A soft cuff holds the wearer's thigh to the metal leg of a powered exoskeleton. Between cuff and leg we need a stiff piece that spreads the leg's push round the side of the thigh.

Datum: the middle of the cuff's flat outer side.

- Cuff: a flat 24 mm wide, running front and rear into arcs of 62 mm outside radius. The cloth is 5 mm thick and reaches 47.5 mm above the datum and 107.5 below. Four 4 mm rivets fix it to this piece, two on each arc, 38 degrees round from the flat and 20 mm above and below the datum.
- Leg: a saddle 24 mm wide and 56 high, with two M5 screws 20 mm above and below the datum. It bears on this piece's outer face.
- Load: up to 500 N forward or rearward, if all of the hip's 85 N m leaves through a cuff 170 mm below the joint.
- It lies close to skin and clothes.
- Quantity: ten a year.

The push is fore and aft, but the leg holds this piece only at its middle. The ends must therefore wrap round the thigh and act as stiff wings.

I take the whole 500 N on one wing, 38 degrees round the arc. It presses square to the surface with 500 / sin 38° = 810 N, with a lever of about 40 mm to the saddle's edge. That bends the plate there with 32 N m. At 70 mm high and 5 mm thick it sees 110 MPa, below the 190 or so at which 5052-H32 yields. A 3 mm plate would reach about 300 and stay bent.

The blank is laser cut flat and rolled to the cuff's shape, 55 degrees round each arc; 5052 bends well. Two 5.5 mm holes take the saddle's screws. Four 4.2 mm holes, 38 degrees round and 20 mm up and down, take the cuff's rivets. Tumbling and black powder paint leave edges that don't catch clothes. Tumbling won't take the points off square corners, which would still catch clothes and scratch skin, so the blank's four corners are cut to a radius of 8 mm.

The model, in build123d:

```python
"""Thigh backing."""

from math import copysign, cos, radians, sin
from build123d import *

STEP = 20
PAD_T = 5
CUFF_R = 62
CUFF_FLAT = 24
BACKING_T, BACKING_H, BACKING_WRAP, RIVET_WRAP = 5, 70, 55, 38
CORNER_R = 8
CLEAR = {3: 3.4, 4: 4.5, 5: 5.5, 6: 6.6}
DOWN = (Align.CENTER, Align.CENTER, Align.MAX)
BOTH = (1, -1)


def polar(radius, angle):
    return radius * cos(radians(angle)), radius * sin(radians(angle))


def facing(point, way):
    """A place whose z axis points that way."""
    return Location(Plane(point, z_dir=way))


def holes(points, out, d, depth, lead_in=0):
    """Holes that enter at points of a face which looks toward out."""
    with Locations(*[facing(p, out) for p in points]):
        Cylinder(d / 2, depth, align=DOWN, mode=Mode.SUBTRACT)
        if lead_in:
            Cone(d / 2 - lead_in, d / 2 + lead_in, 2 * lead_in, align=DOWN, mode=Mode.SUBTRACT)


def round_cuff(radius, lift, thickness):
    """The plan of a layer that lies lift outside a cuff; the cuff's flat side is at x = 0."""
    with BuildSketch() as ring:
        with Locations((-radius, 0)):
            for grow, mode in ((lift + thickness, Mode.ADD), (lift, Mode.SUBTRACT)):
                SlotCenterToCenter(CUFF_FLAT, 2 * (radius + grow), rotation=90, mode=mode)
    return ring.sketch


def on_cuff(radius, angle, reach):
    """The point at that angle round a cuff from its flat side, and that far from the arc's centre."""
    x, y = polar(reach, angle)
    return x - radius, y + copysign(CUFF_FLAT / 2, angle)


def cuff_rivets(radius):
    return [((*on_cuff(radius, s * RIVET_WRAP, radius + BACKING_T), t * STEP), (*polar(1, s * RIVET_WRAP), 0)) for s in BOTH for t in BOTH]


def cuff_holes(radius, screw_d):
    depth = BACKING_T + PAD_T + 3
    holes([(BACKING_T, 0, s * STEP) for s in BOTH], (1, 0, 0), screw_d, depth)
    for point, out in cuff_rivets(radius):
        holes([Vector(point) + out], out, 4.2, depth)


def cuff_sector(radius, lift, thickness):
    """A layer that reaches as far round a cuff as its backing."""
    with BuildPart() as shell:
        with BuildSketch():
            add(round_cuff(radius, lift, thickness))
            Polygon(*[on_cuff(radius, a * BACKING_WRAP, k * radius) for a, k in ((-1, 0), (-1, 2), (1, 2), (1, 0))], align=None, mode=Mode.INTERSECT)
        extrude(amount=BACKING_H / 2, both=True)
    return shell.part


radius = CUFF_R

with BuildPart() as shell:
    add(cuff_sector(radius, 0, BACKING_T))
    for level in (0, -1):  # round corners, which don't catch clothes or scratch skin
        rim = shell.edges().group_by(Axis.Z)[level].sort_by(Axis.Y)
        fillet([rim[0], rim[-1]], CORNER_R)
    cuff_holes(radius, CLEAR[5])

result = shell.part
```
